Thermostat knob for a site heater, turned with cold or gloved hands.

Measured back from the front face of the control panel:

- Panel: 1 mm steel with a 44 mm round hole on the knob's axis.
- Shaft: 6 mm, with a flat 1.5 mm from its axis. The D-shaped end is 7 mm long, from 9.4 mm to 2.4 mm behind the face. The knob is pushed on before the panel goes over it.
- A window pane is glued behind the panel. Its nearest corner, which is rounded, is 23 mm from the axis, and its back is 2.5 mm behind the face.
- Turn: 300°, with a visible mark.
- The knob must not pull out through the panel, and nobody should be able to poke past it to the live board.
- The material must not feed a fire.
- 3,000 a year.

A gloved hand wants a large knob, so it nearly fills the hole: 42 mm at its base, tapering to 40 mm, and standing 12.6 mm out of the panel. It is moulded in flame-retardant ABS.

A skirt of 48 mm at the base is wider than the 44 mm hole. It holds the knob behind the panel and covers the gap round it. The skirt is 5 mm high, which leaves 3.4 mm to the panel and 1.9 mm to the window pane.

The knob is hollow, with walls of about 2 mm, so that its outer wall cools without sink marks. A central stem grips the shaft. Its D-shaped socket is 6.04 mm wide at the mouth and narrows with the draft to 5.9 mm at 7 mm depth, so the shaft starts easily and then presses tight. Beyond that a narrower core runs on up the stem and keeps it from being a solid lump. Where the stem meets the 2 mm top, its wall is still 2.1 mm thick, and 3.4 mm beside the flat, so a shallow sink mark can show in the middle of the top. It harms only the looks.

A small round recess in the top is the pointer.

The model, in FreeCAD:

```python
"""Knob. Z = 0 is its base, 9.4 mm behind the panel's front face; Z points out of the panel."""

import math

import FreeCAD as App
import Part
from FreeCAD import Vector

KNOB_D = 42
KNOB_H = 22


def cone(r0, r1, z0, z1):
    return Part.makeCone(r0, r1, z1 - z0, Vector(0, 0, z0))


def d_shaft(d, flat, z0, z1, draft):
    h = z1 - z0
    shaft = cone(d / 2, d / 2 - h * math.tan(math.radians(draft)), z0, z1)
    beyond_flat = Part.makeBox(d, d, 3 * h, Vector(-d / 2, flat, z0 - h))
    return shaft.cut(beyond_flat.rotated(Vector(0, flat, z0), Vector(1, 0, 0), draft))


def knob_room():
    r = KNOB_D / 2
    return cone(r + 1, r + 0.9, 0, 3).fuse(cone(r - 2.1, r - 3, 3, KNOB_H - 2))


knob = cone(KNOB_D / 2, KNOB_D / 2 - 1, 0, KNOB_H)
knob = knob.makeFillet(2.5, [e for e in knob.Edges if e.CenterOfMass.z > KNOB_H - 0.1])
knob = knob.fuse(cone(KNOB_D / 2 + 3, KNOB_D / 2 + 2.8, 0, 5))  # a skirt keeps it behind the panel
knob = knob.cut(knob_room())
knob = knob.fuse(cone(4.2, 4.5, 0, KNOB_H - 1))
knob = knob.cut(d_shaft(6.04, 1.52, 0, 7, 0.6))  # 6 mm D shaft
knob = knob.cut(d_shaft(5.2, 1.3, 0, KNOB_H - 2, 0.6))
knob = knob.cut(cone(1.4, 2.4, -0.6, 0.6).translated(Vector(0, 13, KNOB_H)))  # the pointer

result = knob.removeSplitter()
Part.show(result)
```
